- Purpose: the shoulder of a toy robot. It joins an arm to the top of the frame so that the arm can be swung by hand and stays put.
- Datum: the shoulder block's centre, x outward along the swing axis.
- Arm: its seat opens at x = 6.25 mm, with round lands 5.6 mm across between eight points, a 5.1 mm bore behind, and barbs 4.4 mm apart at 2.85 mm depth.
- Frame: a column's peg enters from below, 6.25 mm under the centre (eight-pointed key on a 6.5 mm circle, 5.0 mm head, 6.1 mm long). Inward, at x = -6.25 mm, it should plug into a keyed seat in other builds.
- The arm weighs 31 g, with its centre at most 80 mm from the axis.
- An edge of the arm sweeps round the axis at 9.7 mm radius where x = 2.5 mm, falling to 7.3 mm at x = 6.25 mm.
- Quantity: 40,000 a year.

The arm asks for 0.30 N × 0.08 m = 0.024 N m of holding friction. A clamp screw or rubber ring would add a piece, so the outward peg has a plain round collar. At 5.66 mm it is 0.06 mm tight between the seat's lands. I estimate 0.05 to 0.1 N m, still to be tested; the fit needs moulding to 0.02 mm.

The inward peg is keyed and can't turn. A ribbed tube through the 12.45 mm body takes the column's peg.

A square block's corners lie 8.8 mm from the axis and would foul the arm's sweep. I turn them off on a cone, to about 7.0 mm radius at the outer face, and slant the core's corners to keep a wall there. The piece is moulded in ABS, parted through both pegs and cored from behind.

CAD program (CadQuery, mm):

```python
"""Pivot cube."""

import math
import cadquery as cq

U = 12.5  # grid pitch
PLAY = 0.05  # between neighbours on the grid
H = (U - PLAY) / 2  # half the section of a rod
DRAFT = 0.6
EDGE = 0.25  # broken edges
SKIN, DECK = 1.1, 2.1  # side walls and front wall of a cored piece
STAR_TIP, STAR_ROOT, STAR_DEEP, LAND_CUT = 3.3, 2.8, 2.1, 0.4  # eight-pointed seat: a peg sits in it at steps of 45 degrees
KEY_PLAY, KEY_LONG = 0.05, 2.0
PEG_LONG, NECK_D, HEAD_D, HEAD_AT, NOSE_LONG, NOSE_D = 6.1, 4.0, 5.0, 2.95, 0.6, 4.2
PIVOT_D = 5.66  # a pivot's peg has a round collar for a key: it fits every seat, and is tight between its lands
RAMP = 50  # degrees from the axis, of the head's back and of the barbs: a straight pull of 6 to 10 N opens a hole, and 11 to 18 N a socket
BORE_D, BARB_D, TUBE_D = 5.1, 4.4, 8.6
ARM_WIDE, ARM_TIP, ARM_THIN, CREST_AT = 1.6, 2.3, 1.15, 2.85  # the sprung arms of a hole thin towards their barbs, so they strain about 1%
SLOT_LONG, SLOT_WIDE = 9.0, 3.1  # the ears of a hole; below them two slits free each arm, and leave four posts that guide the head
RIB_FROM, RIB_THICK = 1.7, 1.1  # ties each post to a side wall


def flipped(body):
    return body.rotate((0, 0, 0), (1, 0, 0), 180)


def behind(body):
    return flipped(body).rotate((0, 0, 0), (0, 0, 1), 90)


def polar(radius, angle):
    return radius * math.cos(math.radians(angle)), radius * math.sin(math.radians(angle))


def star_points(play=0.0):
    return [polar((STAR_ROOT - LAND_CUT if k % 2 else STAR_TIP) - play, k * 22.5) for k in range(16)]


def star(high, play=0.0):
    """Eight points on a circle. The round lands between them bear a pivot."""
    lands = cq.Workplane("YZ").circle(STAR_ROOT - play).extrude(high)
    return cq.Workplane("YZ").polyline(star_points(play)).close().extrude(high).union(lands)


def drafted(outline, high, angle=DRAFT):
    """An outline on z = 0, drawn up with its walls leaning in."""
    lean = high * math.tan(math.radians(angle))
    low = [cq.Vector(x, y, 0) for x, y in outline]  # counterclockwise
    count = len(low)
    top = []
    for k, corner in enumerate(low):
        before = (corner - low[k - 1]).normalized()
        after = (low[(k + 1) % count] - corner).normalized()
        top.append(corner + (after - before) * (lean / before.cross(after).z) + cq.Vector(0, 0, high))
    walls = [[low[k - 1], low[k], top[k], top[k - 1]] for k in range(count)]
    faces = [cq.Face.makeFromWires(cq.Wire.makePolygon(points, close=True)) for points in [low, top, *walls]]
    return cq.Workplane(obj=cq.Solid.makeSolid(cq.Shell.makeShell(faces)))


def bar(outline):
    """An outline made one grid unit high, drafted both ways from the parting, with its edges broken."""
    return drafted(outline, H).mirror("XY", union=True).edges(">Z").chamfer(EDGE)


def pocket(outline, up_to=H - DECK):
    """What a core takes out of a piece from behind."""
    return drafted(outline, H + up_to).translate((0, 0, -H))


def oblong(x0, x1, half):
    return [(x0, -half), (x1, -half), (x1, half), (x0, half)]


def behind_head(radius):
    return HEAD_AT + (radius - NECK_D / 2) / math.tan(math.radians(RAMP))


def barb(foot):
    """Depth and radius of a barb that rises from the radius foot: lead-in, crest and ramp."""
    return [(ARM_TIP, BORE_D / 2), (CREST_AT, BARB_D / 2), *[(behind_head(r) - 0.02, r) for r in (BARB_D / 2, foot)]]


def peg(pivot=False):
    """Along +x from a grid face: key, neck, head. A pivot has a round collar in place of the key."""
    head = [(KEY_LONG + 0.6, NECK_D / 2), (HEAD_AT, NECK_D / 2), (behind_head(HEAD_D / 2), HEAD_D / 2), (PEG_LONG - NOSE_LONG, HEAD_D / 2), (PEG_LONG, NOSE_D / 2), (PEG_LONG, 0)]
    root = [(-0.5, 0), (-0.5, PIVOT_D / 2), (KEY_LONG - 0.2, PIVOT_D / 2), (KEY_LONG, HEAD_D / 2 + 0.1)] if pivot else [(KEY_LONG, 0), (KEY_LONG, HEAD_D / 2)]
    part = cq.Workplane("XY").polyline(root + head).close().revolve(360, (0, 0, 0), (1, 0, 0))
    if not pivot:
        part = part.union(star(KEY_LONG + 0.5, KEY_PLAY).translate((-0.5, 0, 0)))
    return part


def tube():
    return cq.Workplane(obj=cq.Solid.makeCone(TUBE_D / 2 - 0.03, TUBE_D / 2 + 0.08, U - DECK)).translate((0, 0, -H + 0.1))


def ribbed_tube():
    part = tube()
    rib = flipped(drafted(oblong(-RIB_THICK / 2, RIB_THICK / 2, 1.3), U - DECK - 1))
    for s in (1, -1):
        for t in (1, -1):
            part = part.union(rib.translate((s * (RIB_FROM + RIB_THICK / 2), t * (TUBE_D / 2 - 0.2), H - DECK + 0.1)))
    return part


def arm_strip():
    """Two arms are what the slits leave of a tube in this wedge: rooted at the back, free and thin at the front."""
    root, tip = DECK - H, U / 2 - ARM_TIP
    return (
        cq.Workplane("XY", origin=(0, 0, root))
        .rect(2 * (TUBE_D / 2 - 0.1), 2 * (ARM_WIDE / 2 + 0.25))
        .workplane(offset=0.5)
        .rect(2 * (TUBE_D / 2 - 0.11), ARM_WIDE)
        .workplane(offset=tip - root - 0.5)
        .rect(2 * (BORE_D / 2 + ARM_THIN), 2 * (ARM_WIDE / 2 - 0.08))
        .loft(ruled=True)
    )


def barbs():
    profile = [(r, U / 2 - deep) for deep, r in [(ARM_TIP, BORE_D / 2 + 0.2), *barb(BORE_D / 2 + 0.2)]]
    return (
        cq.Workplane("XZ")
        .polyline(profile)
        .close()
        .extrude(ARM_WIDE, both=True)
        .mirror("YZ", union=True)
        .intersect(arm_strip())
    )


def slits():
    room = drafted(oblong(-SLOT_LONG / 2, SLOT_LONG / 2, SLOT_WIDE / 2), U, -DRAFT)
    return room.translate((0, 0, DECK - H)).cut(arm_strip())


def barb_way():
    """The way by which the front half of the mould reaches the rear barbs."""
    return drafted(oblong(-ARM_WIDE / 2 - 0.1, ARM_WIDE / 2 + 0.1, BORE_D / 2 + 0.05), U, -DRAFT).translate((0, 0, CREST_AT - U / 2))


def seat():
    """The room for a key at the back of a hole. Its lands have no draft."""
    lands = cq.Workplane("XY").circle(STAR_ROOT).extrude(STAR_DEEP + 0.5)
    return drafted(star_points(-0.02), STAR_DEEP + 0.5).union(lands).translate((0, 0, -H - 0.5))


def hole():
    """The room of a keyed hole along z. Two arms catch a peg from the front, and two across them a peg from behind."""
    lean = H * math.tan(math.radians(DRAFT))
    bore = cq.Solid.makeCone(BORE_D / 2 + lean, BORE_D / 2 - lean, 2 * H)
    return (
        cq.Workplane(obj=bore)
        .translate((0, 0, -H))
        .union(barb_way())
        .union(seat())
        .union(flipped(seat()))
        .union(slits())
        .union(behind(slits()))
        .cut(barbs())
        .cut(behind(barbs()))
    )


room = [(SKIN - H, SKIN - H), (2.6, SKIN - H), (H - SKIN, -2), (H - SKIN, 2), (2.6, H - SKIN), (SKIN - H, H - SKIN)]

part = (
    bar(oblong(-H, H, H))
    .cut(pocket(room))
    .union(ribbed_tube().rotate((0, 0, 0), (0, 0, 1), 90))
    .cut(hole().rotate((0, 0, 0), (0, 0, 1), 90))
    .union(peg().translate((U / 2, 0, 0)).rotate((0, 0, 0), (0, 0, 1), 180))
    .union(peg(pivot=True).translate((U / 2, 0, 0)))
)

# the corners are turned off where the shoulder's fan sweeps past them
corners = (
    cq.Workplane("XY")
    .polyline([(2.5, 9.1), (7, 6.6), (7, 10), (2.5, 10)])
    .close()
    .revolve(360, (0, 0, 0), (1, 0, 0))
)

result = part.cut(corners)
```
